In a metal-bodied mains strip, this part insulates the filter board and anchors the cord. Sizes in mm: x from its inner end, z from the body's underside.

- It slides lengthwise into the body, x 183 end first: floor z 1.4, walls y ±20.6, screw ports above z 19.5.
- Board: 144 x 36, underside z 8, centred at x 72.7; 2.2 screws at x 5.7, y 0 and x 127.2, y -3. A contact carrier's eye, 5.4 bore, locates under the board at the first screw.
- An M4 earth stud, top z 15, stands at x 159.7. The tray passes over it; lugs 12 long then lie round it. The body is anodised, and a toothed washer under the first lug bites through to the metal.
- Cord: 8 across, centre z 29, held by a 9 x 30 clamp with two 2.9 screws 22 apart. It is pulled with 60 N.
- Stops on the end cap: x 184.2, y ±6.9 to ±14.5, z 18 to 26.
- 230 V, 45 °C air; 10,000 a year.

The tray is a trough in PBT-GF30 V0, which is stiff and grows much like the metal body. A two-plate mould makes it, since nothing is undercut.

Floor and walls are 1.5 mm. The walls rise to z 19.2, just below the screw ports, and stand between the board's edges and the metal. Ten ribs support those edges. Two 5 mm bosses take the screws, and the first also locates the carrier's eye.

The floor is cut away from 3 mm past the board, so the earth joint's toothed washer seats on the body itself.

A pedestal at the leading end lifts the cord to a saddle at z 25. It is 9 mm long and cored from below to keep its walls even. An arch through it, 5.6 mm wide at the foot and up to z 15.6, passes over the stud.

A tooth on the saddle bites the sheath by 0.6 mm. When the cord is pulled, the pedestal meets the cap's stops after 0.9 mm. The leading corners are chamfered to enter the body.

The model, in FreeCAD:

```python
"""Insulating tray."""

import FreeCAD as App
import Part
from FreeCAD import Vector
from math import radians, sqrt, tan

FAR_PLATE, FAR_TONGUE = 3.5, 16
SOCKET, SOCKETS = 43.5, 5
BLANK, BLANKS = 44, 4
SHORT = 14.5
CORD_TONGUE = 8
ROW_START = FAR_PLATE + FAR_TONGUE
ROW_END = ROW_START + SOCKETS * SOCKET
SHORT_START = ROW_END + BLANKS * BLANK
PROFILE_END = SHORT_START + SHORT + CORD_TONGUE
DRAFT = 0.5
LEAN = tan(radians(DRAFT))
SKIN, RIB_T = 2, 1.2
PILOT = 2.3
WALL = 1.4
STUD_D = 4
STUD_L = 15
LEAD_IN = 0.5
FLOOR = 1.5
CARRIER_END = ROW_END + 8
ARM_L = 6
CORD_D = 8
CORD_Z = 29
BOARD_L = 144
BOARD_W = 36
TRAY_START = CARRIER_END + 0.3
BOARD_X, BOARD_Z = CARRIER_END + 1 + BOARD_L / 2, 8
OUTLET_X = -67
SURGE_LEADS = 7.5                           # lead pitch of the varistors, their fuse and the gas tube
SURGE_EARTH = (54.5, SURGE_LEADS / 2)
BOARD_HOLES = [(OUTLET_X, 0), (SURGE_EARTH[0], -3)]
BOSS_D, BOSS_PILOT = 5, 1.75                # for 2.2 tapping screws
TRAY_Y, TRAY_TOP, TRAY_FLOOR, END_PLAY = 20.1, 19.2, WALL + FLOOR, 0.8
TRAY_L = PROFILE_END - ARM_L - END_PLAY - TRAY_START
TRAY_BOARD_X = BOARD_X - TRAY_START
CLAMP_W, CLAMP_L, CLAMP_Y = 9, 30, 11
TOOTH = 0.6
TRAY_CLAMP_X = TRAY_L - CLAMP_W / 2
SADDLE_Z = CORD_Z - CORD_D / 2
ARCH_W, ARCH_Z = STUD_D + 1.6, STUD_L + 0.6     # the pedestal passes over the earth stud

# the tray's underside, centred below the cord clamp
CLAMP_BASE = Vector(TRAY_CLAMP_X, 0, WALL)
UP = Vector(0, 0, 1)


def drafted_block(base, length, width, height):
    """A block that stands centred on base and narrows upwards by the draft."""
    x, y, lean = length / 2, width / 2, height * LEAN
    block = Part.makeWedge(-x, 0, -y, lean - y, lean - x, x, height, y, y - lean, x - lean)
    block.rotate(Vector(), Vector(1, 0, 0), 90)
    block.translate(base)
    return block


def pedestal_hollow():
    """Cored from below: across the tray, up to the saddle between the screws, and an arch for the earth stud."""
    width = CLAMP_W - 2 * FLOOR
    hollow = drafted_block(CLAMP_BASE, width, 2 * (TRAY_Y - FLOOR), ARCH_Z - WALL)
    for size, top in (((width, 4 * CLAMP_Y - CLAMP_L), SADDLE_Z - SKIN), ((CLAMP_W + 1, ARCH_W), ARCH_Z)):
        hollow = hollow.fuse(drafted_block(CLAMP_BASE, *size, top - WALL))
    return hollow.removeSplitter()


outer_y = TRAY_Y + (TRAY_TOP - WALL) * LEAN
top_y = outer_y - FLOOR
inner_y = TRAY_Y - FLOOR
bosses = [(TRAY_BOARD_X + x, y) for x, y in BOARD_HOLES]

section = [
    (-TRAY_Y, WALL),
    (TRAY_Y, WALL),
    (outer_y, TRAY_TOP),
    (top_y, TRAY_TOP),
    (inner_y, TRAY_FLOOR),
    (-inner_y, TRAY_FLOOR),
    (-top_y, TRAY_TOP),
    (-outer_y, TRAY_TOP),
    (-TRAY_Y, WALL),
]
tray = Part.Face(Part.makePolygon([Vector(0, y, z) for y, z in section])).extrude(Vector(TRAY_L, 0, 0))

# the inner corners are rounded by 0.7, from the floor to the leaning walls
inner_corners = [
    e for e in tray.Edges
    if e.BoundBox.XLength > 1 and abs(e.CenterOfMass.z - TRAY_FLOOR) < 0.01
]
tray = tray.makeFillet(0.7, inner_corners)

# this end leads into the profile
end_edges = [
    e for e in tray.Edges
    if e.CenterOfMass.x > TRAY_L - 0.01 and e.CenterOfMass.z > TRAY_TOP - 0.01
]
tray = tray.makeChamfer(3 * LEAD_IN, end_edges)

# the floor stops short of the earth stud
floor_end = Part.makeBox(TRAY_L, 30, TRAY_FLOOR, Vector(TRAY_BOARD_X + BOARD_L / 2 + 3, -15, 0))
floor_end = floor_end.makeFillet(3, [e for e in floor_end.Edges if e.BoundBox.ZLength > 1])
tray = tray.cut(floor_end)

# pedestal, from wall to wall
pedestal = drafted_block(CLAMP_BASE, CLAMP_W, 2 * TRAY_Y - 1, ARCH_Z + FLOOR - WALL)

# saddle
saddle_r, saddle_h = 3.5, SADDLE_Z - WALL
saddle = drafted_block(CLAMP_BASE, CLAMP_W, CLAMP_L, saddle_h)
for x, y, angle in ((1, 1, 0), (-1, 1, 90), (-1, -1, 180), (1, -1, 270)):
    centre = CLAMP_BASE + Vector(x * (CLAMP_W / 2 - saddle_r), y * (CLAMP_L / 2 - saddle_r), 0)
    square = Part.makeBox(saddle_r, saddle_r, saddle_h)
    quarter = Part.makeCone(saddle_r, saddle_r - saddle_h * LEAN, saddle_h, Vector(), UP, 90)
    for shape in (square, quarter):
        shape.rotate(Vector(), UP, angle)
        shape.translate(centre)
    saddle = saddle.cut(square).fuse(quarter)
saddle = saddle.removeSplitter()

# plan, its corners cut off by a large square set at 45 degrees
corner = 1 + 2 * LEAD_IN
plan = drafted_block(Vector(TRAY_L / 2, 0, WALL), TRAY_L, 2 * (TRAY_Y + 1), SADDLE_Z)
side = sqrt(2) * (TRAY_L + TRAY_Y + 1 - corner)
diamond = drafted_block(Vector(0, 0, WALL), side, side, SADDLE_Z)
diamond.rotate(Vector(), UP, 45)
plan = plan.common(diamond)
tray = tray.fuse(pedestal).fuse(saddle).removeSplitter().common(plan).cut(pedestal_hollow())

# tooth
tooth_top = 1 - TOOTH / tan(radians(65))
tooth = Part.Face(Part.makePolygon([
    Vector(TRAY_CLAMP_X + x, -CORD_D / 2, SADDLE_Z + z)
    for x, z in [(-1, 0), (1, 0), (tooth_top, TOOTH), (-tooth_top, TOOTH), (-1, 0)]
])).extrude(Vector(0, CORD_D, 0))
tray = tray.fuse(tooth)
for y in (-CLAMP_Y, CLAMP_Y):
    tray = tray.cut(Part.makeCylinder(PILOT / 2, SADDLE_Z, Vector(TRAY_CLAMP_X, y, 0)))

# screw bosses, and ribs under the board's edges
boss_h = BOARD_Z - TRAY_FLOOR
screw_bosses = [
    Part.makeCone(BOSS_D / 2, BOSS_D / 2 - boss_h * LEAN, boss_h, Vector(x, y, TRAY_FLOOR))
    for x, y in bosses
]
ribs = [
    drafted_block(Vector(TRAY_BOARD_X + i * (BOARD_L - 6) / 4, y, TRAY_FLOOR), RIB_T, 4, boss_h)
    for i in range(-2, 3)
    for y in (-(BOARD_W - 1) / 2, (BOARD_W - 1) / 2)
]
tray = tray.multiFuse(screw_bosses + ribs)
for x, y in bosses:
    tray = tray.cut(Part.makeCylinder(BOSS_PILOT / 2, boss_h + 0.4, Vector(x, y, TRAY_FLOOR - 0.4)))

result = tray.removeSplitter()
Part.show(result)
```
